Four equal links, two on each side, hang the brush deck of a floor scrubber from its chassis and keep it level while it rises and sinks. We need 3,200 a year.

- Pivot distance: 180 mm.
- Each end turns on a polymer bush with a 10 mm bore, a 12 mm seat that is 6 mm long, and a 1 mm flange. At the chassis end the flange runs against a block on the link's outer side; at the deck end against a tower on its inner side.
- Those two faces are 9 mm apart, measured across the robot. Allow 0.5 mm of play at each.
- The links swing about 16° below and 8° above level.
- A cross tube, 22 mm in diameter, ties the upper two links. It is welded to their inner faces, with its axis 50 mm from the chassis pivot.

Worst load: the shroud catches on a sill with the wheels at peak torque while the brush stalls. One link may then see 1,800 N, as pull or push. Dirty water drips on everything here.

The room settles the thickness. From 9 mm between the faces, a 1 mm flange and 0.5 mm of play go off on either side, which leaves 6 mm. That is also the length of the bush's seat, so both bushes are held over their full length.

A flat bar with round ends is then enough, laser-cut from S235. It is 28 mm wide, which leaves 8 mm of steel round each 12 mm hole. The pull of 1,800 N meets its weakest section there: 1,800 / ((28 − 12) × 6) = 19 MPa. Pushed, the link would buckle only at some 32 kN. So strength leaves plenty in hand, and the width serves the bushes' seats.

Both holes are reamed, because a pressed polymer bush takes up any error of its seat in its bore. The outline is symmetrical, so the same piece fits left and right, above and below. Once its bushes are in, though, it can be put in the wrong way round, and steel then rubs on steel: the flange must face outward at the chassis end and inward at the deck end. Powder coating keeps the wet off; the seats are masked. The upper two links are welded to their tube before they are reamed and coated, so that the heat spoils neither seats nor coat.

The model, in build123d:

```python
"""Deck link."""

import math
from build123d import *

LINK_L = 180
LINK_T = 6


def outline(corners, plane=Plane.XY):
    """A closed wire through the corners, each rounded to its radius."""
    spots, runs, edges = [plane.from_local_coords((c[0], c[1], 0)) for c in corners], [], []
    for i, (corner, spot) in enumerate(zip(corners, spots)):
        a, b = (spots[i - 1] - spot).normalized(), (spots[(i + 1) % len(spots)] - spot).normalized()
        half, radius = math.radians(a.get_angle(b)) / 2, corner[2] if len(corner) > 2 else 0
        back, crown = radius / math.tan(half), radius / math.sin(half) - radius
        runs.append((spot + a * back, spot + (a + b).normalized() * crown, spot + b * back) if radius else (spot,))
    for run, following in zip(runs, runs[1:] + runs[:1]):
        if len(run) == 3:
            edges.append(Edge.make_three_point_arc(*run))
        if (following[0] - run[-1]).length > 1e-6:
            edges.append(Edge.make_line(run[-1], following[0]))
    return Wire(edges)


def oblong(w, h, r=0, at=(0, 0)):
    return [(at[0] + u * w / 2, at[1] + v * h / 2, *([r] if r else [])) for u, v in ((-1, -1), (1, -1), (1, 1), (-1, 1))]


def oval(w, h, at=(0, 0)):
    return oblong(w, h, min(w, h) / 2, at)


SIDE = Plane.YZ
corners = oval(LINK_L + 28, 28, (LINK_L / 2, 0))
plane = SIDE
t = LINK_T
holes = [(0, 0, 12), (LINK_L, 0, 12)]
windows = ()

with BuildPart() as part:
    with BuildSketch(plane):
        add(Face(outline(corners)))
        for corners in windows:
            add(Face(outline(corners)), mode=Mode.SUBTRACT)
        for u, v, d in holes:
            with Locations((u, v)):
                Circle(d / 2, mode=Mode.SUBTRACT)
    extrude(amount=t)

result = part.part
```
